- A geared motor drives this shaft at 30 to 60 turns a minute; it turns two cams in an oil-filled box.
- Datum: the box's front face. Positions run inward, negative ones outside.
- Motor's hub: 20 mm bore, 40 mm long, 6 mm key to DIN 6885, held by an M6 end screw. It must stay outside −5 mm; the shaft may reach −70 mm.
- Shaft seal for 25 mm: −4 to 3 mm, rubbing lip at 1 mm.
- Two 30205 bearings, 25 mm bore, 15 mm wide. Their inner rings' inward faces lie at 23.25 and 98.75 mm. The front one is fitted over the seal's track.
- Cams: 35 mm bores, keyway 10 × 3.3 mm, at 32–48 and 48–84 mm. They go on from the rear and may not shift in angle or along the shaft.
- Rear end: a closed ring at 117 mm.
- Loads: 50 N m; cam forces up to 1.3 kN across and 0.55 kN along.
- Yearly need: 300.

The weakest section is the motor end, where the keyway leaves 16.5 mm of the 20 mm diameter. There 50 N m gives 16 × 50,000/(π × 16.5³) = 57 MPa, which is low for quenched and tempered 42CrMo4. The shaft is turned from such bar, and its seats are ground.

A 42 mm collar between 23.25 and 32 mm stops the front bearing on one side and the cams on the other. A locknut on an M35 × 1.5 thread clamps both cams against it. One 45 mm keyway spans both cams, so a single key fixes their timing. It lies in line with the motor's keyway, and both can be milled in one clamping.

The bearing seats are 25.02 mm, a light press fit. The seal's track is only 24.9 mm, so the front bearing passes over it without scratching it. The track is induction hardened against wear by the lip. The motor's keyway is open at the end and 36 mm long, for a 36 mm key; at 40 mm it would cut 1 mm into the shoulder.

The 20 mm seat is 39 mm long, 1 mm less than the hub. With the hub against the shoulder at −5 mm, its outer end lies at −45 mm, 1 mm past the shaft's end, so the end screw's washer clamps it. On a 46 mm seat, 6 mm longer than the hub, the washer would meet the shaft's end and leave the hub loose.

CAD program (FreeCAD, mm):

```python
"""Input shaft. Its z runs inward from the box's front face; both keyways lie on +x."""

import math
import FreeCAD as App
import Part
from FreeCAD import Vector

PRESS = 0.02
DEPTH = 122
OUT_Y = 66
INPUT_BEARING = (25, 52, 16.25, 15, 13)  # taper roller 30205: bore, outside, width, cone width, cup width
PROUD = 4
RING_L = 11
INPUT_D = 20
INPUT_END = -44  # 1 mm inside the hub's outer end, so that the end screw clamps the hub
INPUT_SHOULDER = -5
KEYWAY_W, KEYWAY_DEPTH, KEYWAY_L, END_THREAD = 6, 3.5, 36, (6, 5, 16, 20)
CUP_Y = RING_L - PROUD
CONE_Y = CUP_Y + INPUT_BEARING[2]
SHAFT_COLLAR_D = 42
CAM_SEAT_D = 35
INPUT_TAIL = 115
TAIL_CENTRE_D = 6
SEAL_TRACK_D = 24.9  # h11; the cone passes over it without touching
CAM_KEY = (10, 8, 45)
CAM_KEY_Y = 57
CAM_KEY_DEPTH = 5
SWING_CAM_W = 36
LIFT_CAM_Y = 32
CAM_NUT_Y = OUT_Y + SWING_CAM_W / 2
DOWN = App.Rotation(Vector(1, 0, 0), 180)


def section(*points):
    """Half section of a round piece, from (diameter, z) corners."""
    corners = [Vector(d / 2, 0, z) for d, z in points]
    return Part.Face(Part.makePolygon(corners + corners[:1]))


def turned(*points):
    """A round piece about z, from (diameter, z) corners."""
    return section(*points).revolve(Vector(0, 0, 0), Vector(0, 0, 1), 360)


def point_length(d):
    return d / 2 / math.tan(math.radians(59))


def drilled(d, depth):
    """A blind hole along -z, with the drill's point."""
    return turned((0, 0), (d, 0), (d, -depth), (0, -depth - point_length(d)))


def tapped(d, core, depth, drill_depth):
    return drilled(core, drill_depth).fuse(Part.makeCylinder(d / 2, depth, Vector(0, 0, 0), Vector(0, 0, -1)))


def centre_hole(d):
    return turned((0, 0), (d, 0), (0, -d / 2))


def keyway(shaft_d, z, length, width, depth):
    """Round-ended keyway on +x, centred at z; it runs 1 mm out of the shaft."""
    x, r = shaft_d / 2 - depth, width / 2
    low, high = z - length / 2 + r, z + length / 2 - r
    a, b = Vector(x, -r, low), Vector(x, -r, high)
    c, d = Vector(x, r, high), Vector(x, r, low)
    outline = Part.Wire([
        Part.LineSegment(a, b).toShape(),
        Part.Arc(b, Vector(x, 0, high + r), c).toShape(),
        Part.LineSegment(c, d).toShape(),
        Part.Arc(d, Vector(x, 0, low - r), a).toShape(),
    ])
    return Part.Face(outline).extrude(Vector(depth + 1, 0, 0))


journal, rear, relief = INPUT_BEARING[0] + PRESS, DEPTH - CONE_Y, CAM_SEAT_D - 2.4
shaft = turned((0, INPUT_END), (INPUT_D - 2, INPUT_END), (INPUT_D, INPUT_END + 1), (INPUT_D, INPUT_SHOULDER), (SEAL_TRACK_D - 2, INPUT_SHOULDER), (SEAL_TRACK_D, INPUT_SHOULDER + 1),
               (SEAL_TRACK_D, CUP_Y), (journal, CUP_Y), (journal, CONE_Y), (SHAFT_COLLAR_D, CONE_Y), (SHAFT_COLLAR_D, LIFT_CAM_Y), (CAM_SEAT_D, LIFT_CAM_Y), (CAM_SEAT_D, CAM_NUT_Y - 3),
               (relief, CAM_NUT_Y - 3), (relief, CAM_NUT_Y), (CAM_SEAT_D, CAM_NUT_Y), (CAM_SEAT_D, rear - 1), (CAM_SEAT_D - 2, rear),
               (journal, rear), (journal, INPUT_TAIL - 1), (journal - 2, INPUT_TAIL), (0, INPUT_TAIL))
shaft = shaft.cut(keyway(INPUT_D, INPUT_END, 2 * KEYWAY_L, KEYWAY_W, KEYWAY_DEPTH))
shaft = shaft.cut(keyway(CAM_SEAT_D, CAM_KEY_Y, CAM_KEY[2], CAM_KEY[0], CAM_KEY_DEPTH))

end_hole = tapped(*END_THREAD).fuse(centre_hole(END_THREAD[0] + 1))
end_hole.Placement = App.Placement(Vector(0, 0, INPUT_END), DOWN)
shaft = shaft.cut(end_hole)
shaft = shaft.cut(centre_hole(TAIL_CENTRE_D).translated(Vector(0, 0, INPUT_TAIL)))

result = shaft
Part.show(result)
```
